The lower housing of a self-standing pipette holds its electronics and comes off for a new cell. Heights are from the bench, distances from the plunger's axis. Its upper rim meets the body along a line that falls from height 68, 25 ahead, to 11.5 at the heel, 35 behind. A foot plate closes it at height 5; the plate's front lip, 19 wide and 2.6 high, opens tube caps and rises into the toe. A 1.2 mm circuit board lies at height 9.3; two 2.2 mm screws, 12 behind and 19.5 to each side, pass through it and end in the foot. The display glass, 25.5 × 14 × 2.2, shows 21.5 × 11.5 through a 25 × 14 × 0.5 film. Its view is centred 19 ahead, 21 to one side and 20 up at the housing's surface, turned 24° forward and leaning back 7.5°; the face of the glass lies 3.3 deeper. An oval rubber keypad, 46 × 17, sits on the toe at height 40, leaning 13°. Two 1.6 mm tails, 40.8 apart, hold it, and a 0.8 mm switch board lies behind it. Spills and ethanol wipes are daily. Yearly need: 20,000.

Window, keys and rim face different ways, so this is an ABS moulding from two flank halves with slides for heel, toe, key pocket and mouth. Walls are 2 mm in the main, but 1.5 mm behind the label, up to 3.4 mm in the flanks and 3.2 mm in the upper toe. Below the keypad, under the ledge at height 12.6, the toe is up to 4.4 mm thick and its face may sink, so the gate belongs close by.

A tongue 1.5 mm high rises inside the body's rim; round the heel, where the toe's core draws out over it, it is only 1 mm high. It locates the joint and makes a spill climb before it can enter.

The keypad lies in a pocket 4.3 mm deep with its own 1.4 mm floor, so the room behind stays closed but for a slot for the wires and two holes for the tails. Four 1 mm pegs in the pocket place the switch board.

The display opening flares outward, so that the figures can be read at an angle, and the film has a seat behind it. Two lugs, 2 mm thick, lie between board and foot. The same two screws therefore clamp board, base and foot together.

The model, in build123d:

```python
"""Base."""

import functools
import math
from build123d import *

FORM = [
    (0, -34, 11, 18.5, 24.5, 7, 27, 25, 21),
    (5, -35.5, 12, 19, 25.5, 7, 28, 28, 23),
    (11, -37.5, 13, 19, 26, 7, 29, 37, 27),
    (17, -38.5, 13, 19, 25.5, 5, 29, 41, 27),
    (24, -37.5, 13, 18.5, 25, 2, 26.5, 39.5, 23.5),
    (31, -36, 12.5, 17, 22, 2.5, 23, 35.5, 20.5),
    (36, -34.5, 12.5, 16, 19.5, 4, 20.5, 25, 16),
    (41, -33, 12, 15.5, 18, 5, 18.5, 18, 13),
    (50, -31, 11, 15, 17, 5.5, 17.5, 17, 12),
    (60, -28, 8.5, 14.5, 17, 6, 18, 18, 12),
    (70, -25, 6, 14.5, 18, 7, 19.5, 19, 12.5),
    (80, -23.5, 5.5, 14.5, 19, 7.5, 21, 20.5, 13),
    (88, -23.5, 5.5, 14.5, 19.5, 8.5, 21.5, 21.5, 13.5),
    (93.5, -24.5, 5.5, 14.5, 19.5, 9, 21.5, 22, 14),
    (95.5, -31, 3.5, 13, 19.5, 9, 21.5, 22, 14),
    (96, -43, 2.5, 9.5, 19.5, 9, 21.5, 22, 14),
    (99.5, -48, 8.5, 11.5, 19.5, 9, 21.5, 22, 14),
    (106, -52, 10.5, 13, 19.5, 9, 21.5, 22, 14),
    (111.5, -52, 8.5, 12.5, 19, 9, 21.5, 22, 14),
    (115.5, -47, 4, 12, 18.5, 8.5, 20.5, 22, 14),
    (119.5, -40.5, 4, 11.5, 17.5, 8, 19.5, 22, 14),
    (123.5, -35, 4, 11.5, 16.5, 7, 18, 22, 14),
    (128, -26.5, 4, 11, 15.5, 6, 16.5, 22.5, 14.5),
    (132, -18, 3.5, 10.5, 14, 3, 15.5, 20, 12),
    (135.5, -13.5, 3, 8, 11, 1, 12.5, 13, 8),
    (137.5, -8, 2, 4.5, 6, 0, 6.5, 7, 4),
]
WALL = 2
LAP = 1.5
GAP = 0.1
BASE_RIM = [(-25.5, 0, 68), (-24.5, 7, 65.5), (-23.5, 12, 56), (-21, 15, 45), (-16.5, 17, 38.5), (-9, 21, 33.5), (0.5, 24.5, 28),
            (9, 28, 19), (21, 28, 12.5), (33, 19, 11.5), (35, 0, 11.5)]  # where base and shells meet, from nose to heel
HEEL = [(-40, 27.9), (15, 27.2), (23, 26.7), (28.8, 23), (32.4, 16.4), (34.1, 7)]  # behind, the base's tongue stands upright on this outline
TOE_WALL, TOE_STEPS = 3.2, [(-7, 28), (-3, 31.6)]  # ahead, it lies inside the front shell's wall, on a wall that thickens before x and above z
TOE_EDGE = [(-22.1, 2), (-20.4, 10.2), (-18, 12.6), (-2, 19.2)]  # its sharp inner edge, which the wires pass, is broken along this line
FLANK = [(27, 24.2), (32.5, 21.1), (37, 17.2), (41, 15.2)]  # z, y: between them it lies in a rebate in the body, cut also through the body's lower screw bosses
PASS = 2.4
SIDES = (1, -1)
FOOT_H = 5
SILL_Z = 6.3
LEDGE_Z = 12.6
BOARD_Z = 9.3
BROW_X, BROW_W, BROW_H = -34.2, 19, 2.6  # the cap opener's lip rises into the toe
BASE_MOUTH = [(-32.7, 5.7), (-29.2, 11.7), (-25, 15.5), (-8, 24), (1, 26), (15, 25.3), (21, 21.5), (25, 11)]
BOARD_SCREW_X = 12
BOARD_SCREW_Y = 19.5
LUG = 2.7
HEEL_X = 15
KEYPAD_AT = (-33.2, 0, 40)
KEYPAD_LEAN = 13
KEYPAD_L = 46
KEYPAD_W = 17
KEY_POCKET = 4.3
KEY_PADS = [(-2.4 + 1.6 * k, -7) for k in range(4)]
KEY_TAILS = (20, -20.8)
KEY_TAIL_D = 1.6
PANEL_AT, PANEL_TURN, PANEL_LEAN = (-18.6, -21.3, 20.2), 24, 7.5
VIEW_W, VIEW_H, OVAL_W, OVAL_H, PANEL_DEPTH = 22.5, 11.5, 37, 21, 2.5
WINDOW_W = 25
WINDOW_H = 14
WINDOW_R = 2.5
KEYS = Plane(KEYPAD_AT, x_dir=(0, -1, 0), z_dir=(-1, 0, 0)).rotated((0, KEYPAD_LEAN, 0))
PANEL = Plane(Pos(PANEL_AT) * Rot(Z=-PANEL_TURN) * Rot(X=90 - PANEL_LEAN))
CUT, KEEP = Mode.SUBTRACT, Mode.INTERSECT


def rod(d, start, end, draft=0.0):
    """A pin or hole between two points, which narrows by its draft."""
    way = Vector(end) - Vector(start)
    less = way.length * math.tan(math.radians(draft))
    place = Plane(start, z_dir=way)
    return Solid.make_cone(d / 2, d / 2 - less, way.length, place) if draft else Solid.make_cylinder(d / 2, way.length, place)


def block(x, y, z):
    """A box between limits."""
    return Solid.make_box(x[1] - x[0], y[1] - y[0], z[1] - z[0], Plane((x[0], y[0], z[0])))


def both_sides(half):
    """An outline from its +y half."""
    return [*half, *((p[0], -p[1], *p[2:]) for p in half[::-1] if p[1])]


def loop(half):
    """A smooth closed curve through the points of its +y half."""
    points = both_sides(half) + half[:1]
    return Edge.make_spline(points, [(0, half[1][1], 0)] * 2, parameters=list(range(len(points))), scale=False)


def subdivide(line, closed=False):
    ring = line[-1:] * closed + line + line[:closed]
    inner = [p for a, b, c in zip(ring, ring[1:], ring[2:]) for p in ((a + b * 6 + c) / 8, (b + c) / 2)]
    return inner if closed else [line[0], (line[0] + line[1]) / 2, *inner, line[-1]]


def sculpt(cage, inset=0):
    """The smooth solid in a cage of rings, with flat ends; inset gives the room behind a wall."""
    rings = [subdivide(subdivide(ring, True), True) for ring in cage]
    net = list(zip(*(subdivide(subdivide(list(line))) for line in zip(*rings))))
    rows = []
    for below, row, above in zip(net[:1] + net, net, net[1:] + net[-1:]):
        points = [p - (row[(k + 1) % len(row)] - row[k - 1]).cross(above[k] - below[k]).normalized() * inset for k, p in enumerate(row)]
        if inset and (row is below or row is above):
            points = [Vector(p.X, p.Y, row[0].Z - inset) for p in points]
        rows.append(points[-2:] + points[:-1])
    side = Face.make_surface_from_array_of_points(rows, tol=0.03)
    return Solid(Shell([side, *(Face(Wire([e])) for e in side.edges() if e.is_closed)])).fix()


@functools.cache
def form(inset=0):
    cage = []
    for z, front, nose, cheek, flank, widest, half, back, rump in FORM:
        reach = 0.3 * half
        flank_x = max(-10, (front + widest - reach) / 2)
        ring = [(back, rump), (widest + reach, half), (widest - reach, half), (flank_x, flank), ((front + flank_x) / 2, cheek), (front, nose)]
        cage.append([Vector(x, y, z) for x, y in both_sides(ring)])
    return sculpt(cage, inset)


def below_base_rim(shift=0):
    """All under the rim, whose face runs level and square to the wall; shift moves it up and back."""
    rulings = [(min(max(x + 1, -5), 12), x, y, z) for x, y, z in BASE_RIM]
    edges = [loop([(pivot + (x - pivot) * k + shift, y * k, z + shift) for pivot, x, y, z in rulings]) for k in (0.1, 2)]
    return Solid.extrude(Face.make_surface_from_curves(*edges), (0, 0, -100))


def within_heel(grow=0, draft=0):
    with BuildPart() as room:
        with BuildSketch():
            Polygon(both_sides(HEEL)[::-1], align=None)
            offset(amount=grow, kind=Kind.INTERSECTION)
        extrude(amount=40, taper=-draft)
    return room.part


def within_flanks(grow=0):
    outline = Face(Wire.make_polygon([(-30, y + math.copysign(grow, y), z + grow) for z, y in both_sides(FLANK)]))
    return Solid.extrude(outline, (31, 0, -0.8))


def keypad_oval(grow, deep):
    """The keypad's outline, which runs along x as its pocket is drawn, down to a depth under its crown."""
    with BuildPart() as pocket:
        with BuildSketch(KEYS.offset(-deep)):
            with Locations((0, deep * math.tan(math.radians(KEYPAD_LEAN)) - 0.5)):
                Ellipse(KEYPAD_W / 2 + grow, KEYPAD_L / 2 + grow)
        extrude(amount=deep + 2, dir=(-1, 0, 0))
    return pocket.part


def keypad_tails():
    return [Plane(KEYS.from_local_coords((0, y, -0.8)), z_dir=(1, 0, 0)) for y in KEY_TAILS]


def brow(gap=0):
    """The room of the cap opener's lip."""
    radius = BROW_W ** 2 / 8 / BROW_H + BROW_H / 2
    return rod(2 * (radius + gap), (BROW_X + gap, 0, FOOT_H + BROW_H - radius), (-45, 0, FOOT_H + BROW_H - radius))


with BuildPart() as base:
    add(form())
    add(below_base_rim(), mode=KEEP)
    band = below_base_rim(LAP) - below_base_rim(-0.3)  # tongue, which locates the shells and sheds spills
    add(band & (within_heel().split(Plane.YZ) + within_flanks()) & form(1))
    add((band & form(WALL + GAP)).split(Plane.YZ.offset(-12), Keep.BOTTOM))
    split(bisect_by=Plane.XY.offset(FOOT_H))
    add(form(TOE_WALL).split(Plane.XY.offset(TOE_STEPS[0][1] - 1)), mode=CUT)
    with BuildPart(mode=CUT):  # the room inside
        add(form(WALL))
        add([block((-50, x), (-40, 40), (z, 140)) for x, z in TOE_STEPS], mode=CUT)
        add([block((-50, x), (-40, 40), (-9, z)) for x, z in ((BOARD_SCREW_X - LUG, LEDGE_Z), (HEEL_X, BOARD_Z), (50, SILL_Z))], mode=CUT)
        add(within_heel(-1.4, 0.8), mode=KEEP)
        for s in SIDES:  # draft for the toe's core
            for z, lean in ((15, 0.015), (20, -0.46)):
                split(bisect_by=Plane((10, s * 25.5, z), z_dir=(0.012, -s, lean)))
    with BuildSketch(Plane.XY.offset(TOE_STEPS[1][1] - 1)):
        Polygon(both_sides(TOE_EDGE)[::-1], align=None)
    extrude(amount=45, mode=CUT)
    with BuildSketch(Plane((BOARD_SCREW_X - LUG, 0, LEDGE_Z - GAP))):  # the toe's core draws out over the heel
        Rectangle(30, 51.4, align=(Align.MIN, Align.CENTER))
    extrude(amount=15, taper=-0.8, mode=CUT)
    with BuildSketch(Plane.XY.offset(SILL_Z)) as mouth:
        Polygon(both_sides(BASE_MOUTH)[::-1], align=None)
    extrude(amount=FOOT_H - SILL_Z, mode=CUT)
    with BuildSketch(Plane.XY.offset(SILL_Z)):
        add(mouth.sketch_local)
        split(bisect_by=Plane.YZ.offset(HEEL_X + 0.5), keep=Keep.BOTTOM)
    extrude(amount=LEDGE_Z - SILL_Z, taper=1, mode=CUT)
    with BuildPart():  # pads behind the keypad and round the display's opening, lugs for the board
        add(keypad_oval(1.4, KEY_POCKET + 1.4))
        add(PANEL * block((-17, 13.5), (-7.5, 7.5), (-PANEL_DEPTH, 1)))
        add([block((BOARD_SCREW_X - LUG, BOARD_SCREW_X + LUG), sorted((s * (BOARD_SCREW_Y - LUG), s * 30)), (BOARD_Z - 2, BOARD_Z)) for s in SIDES])
        add(form(1), mode=KEEP)
    with BuildSketch(PANEL.offset(-PANEL_DEPTH - 0.01)) as seat:  # seat for the window, open to the back and the middle
        RectangleRounded(WINDOW_W + 0.6, WINDOW_H + 0.6, WINDOW_R + 0.3)
    extrude(amount=20, dir=(1, -0.01, 0), mode=CUT)
    extrude(seat.sketch, amount=4, dir=(0.2, 1, 0), mode=CUT)
    add([rod(PASS, (BOARD_SCREW_X, s * BOARD_SCREW_Y, 6), (BOARD_SCREW_X, s * BOARD_SCREW_Y, 10)) for s in SIDES], mode=CUT)
    add(keypad_oval(0, KEY_POCKET), mode=CUT)
    with BuildSketch(KEYS.offset(-KEY_POCKET + 0.1)):  # way for the key wires
        with Locations((0, KEY_PADS[0][1])):
            RectangleRounded(8, 4, 1)
    extrude(amount=2.5, dir=(1, 0, 0), mode=CUT)
    add([tail * rod(KEY_TAIL_D, (0, 0, 0), (0, 0, 7)) for tail in keypad_tails()], mode=CUT)
    with BuildSketch(KEYS.offset(-KEY_POCKET - 0.2)):  # pegs that place the key board
        with GridLocations(8.2, 31, 2, 2):
            Circle(0.5)
    extrude(amount=1, dir=(-1, 0, 0))
    add(brow(0.15), mode=CUT)
    with BuildPart(mode=Mode.PRIVATE) as recess:  # oval round the display; the far one takes the label
        with BuildSketch(PANEL.offset(-2.5)):
            with Locations((-0.3, -1.2)):
                Ellipse(OVAL_W / 2, OVAL_H / 2)
        extrude(amount=4, dir=(0, -1, 0))
        add(Pos(PANEL.z_dir * 0.4) * form(0.9), mode=CUT)
    add([recess.part, recess.part.mirror(Plane.XZ)], mode=CUT)
    for deep, grow in ((PANEL_DEPTH + 0.1, 0), (-0.4, 3.4)):
        with BuildSketch(PANEL.offset(-deep)):
            Rectangle(VIEW_W - 1 + grow, VIEW_H + grow / 4)
    loft(mode=CUT)

result = base.part
```
